- The tube of a propane burner: it mixes gas with air and burns 4.4 kW along a grill's depth.
- Datum: its front end, on the axis; z to the rear. Sizes in mm.
- A 1.2 thick plate, 25 across, closes the front round the gas jet.
- An insert, 22.6 across, lies inside from z = 26 to 76. It has an M4 thread on top at z = 42 and must be fixed to the tube.
- An air shutter, a sleeve 0.8 thick, turns on the tube from z = 1 to 48. An M4 screw into the insert locks it.
- The firebox wall begins at z = 27.6; room air is in front of it.
- A 12 mm pilot tube crosses below at z = 77, its centre 20 under the axis. Its flames point to the rear.
- The tail rests on a seat 1 below the axis, with an M5 thread at z = 436. The rear wall is at z = 459.
- It lifts out through notches 44 wide.
- About 400 °C, with fat and washing.
- Seven to a grill: 8,400 a year.

Stock stainless 304 tube, 25 x 1 mm, takes the insert with 0.4 mm of play and passes 1.5 mm above the pilot tube. It is cut to 446 mm, pierced, and pressed shut at the tail.

Two rows of 34 ports, 2.4 mm across, lie 30 degrees either side of the top. Eight 1.6 mm ports form a ring at z = 87, just behind the pilot tube, and carry fire up to the rows. Together they have 324 mm2, so 4.4 kW gives 14 W/mm2.

Two 17 mm air holes end at z = 23.5, still in room air. Their 454 mm2 is 1.4 times the port area.

The flat tail is 38.7 mm wide, so it passes the notches, and one 5.5 mm hole holds it. A 4.5 mm hole on top clears the M4 screw. A 6 mm hole underneath lets the insert be plug welded.

The model, in CadQuery:

```python
"""Burner. Along z from its mouth, y up."""

from math import pi
import cadquery as cq

CLEAR = {4: 4.5, 5: 5.5, 6: 6.6, 8: 9}          # clearance holes
BURNER_D, BURNER_WALL, BURNER_L, TAIL, TAIL_HOLE = 25, 1, 446, 28, 10
AIR_D, AIR_AT, LOCK_AT = 17, 15, 42             # the air holes lie before the wall, the shutter's screw behind it, open from above
PORT_D, PORT_FROM, PORT_PITCH, PORTS, PORT_ANGLE = 2.4, 87, 9, 34, 30
CARRY_D, CARRY_ANGLES = 1.6, (-150, -120, -90, -60, 60, 90, 120, 150)   # ports that carry the pilot's flame up round a burner
WELD_HOLE, WELD_AT = 6, 62                      # the venturi is plug welded from below


def drill(plane, d, *points, reach=4):
    """Cutters for holes through the sheet that lies at the workplane."""
    return plane.pushPoints(points).circle(d / 2).extrude(reach, both=True)


def pressed_end(d, wall, flat):
    """A tube's end pressed shut: round at z = 0, flat from 1.2 d on."""
    width = pi * (d - wall) / 2 + wall
    outside = cq.Workplane("XY").circle(d / 2).workplane(offset=1.2 * d).slot2D(width, 2 * wall).loft()
    end = cq.Workplane("XY", origin=(0, 0, 1.2 * d)).slot2D(width, 2 * wall).extrude(flat)
    inside = (
        cq.Workplane("XY")
        .circle(d / 2 - wall)
        .workplane(offset=1.2 * d)
        .slot2D(width - 2 * wall, 0.1)
        .loft()
    )
    return outside.union(end).cut(inside)


r, barrel = BURNER_D / 2, BURNER_L - TAIL - 1.2 * BURNER_D
top = cq.Workplane("XZ", origin=(0, r, 0))
bottom = cq.Workplane("XZ", origin=(0, -r, 0))

burner = cq.Workplane("XY").circle(r).circle(r - BURNER_WALL).extrude(barrel)
burner = burner.cut(drill(cq.Workplane("YZ"), AIR_D, (0, AIR_AT), reach=BURNER_D))
burner = burner.cut(drill(top, CLEAR[4], (0, LOCK_AT)))

ports = drill(top, PORT_D, *[(0, PORT_FROM + i * PORT_PITCH) for i in range(PORTS)])
for turn in (-PORT_ANGLE, PORT_ANGLE):
    burner = burner.cut(ports.rotate((0, 0, 0), (0, 0, 1), turn))

carry = drill(top, CARRY_D, (0, PORT_FROM))
for turn in CARRY_ANGLES:
    burner = burner.cut(carry.rotate((0, 0, 0), (0, 0, 1), turn))

burner = burner.cut(drill(bottom, WELD_HOLE, (0, WELD_AT)))
burner = burner.union(pressed_end(BURNER_D, BURNER_WALL, TAIL).translate((0, 0, barrel)))
burner = burner.cut(drill(cq.Workplane("XZ"), CLEAR[5], (0, BURNER_L - TAIL_HOLE)))

result = burner
```
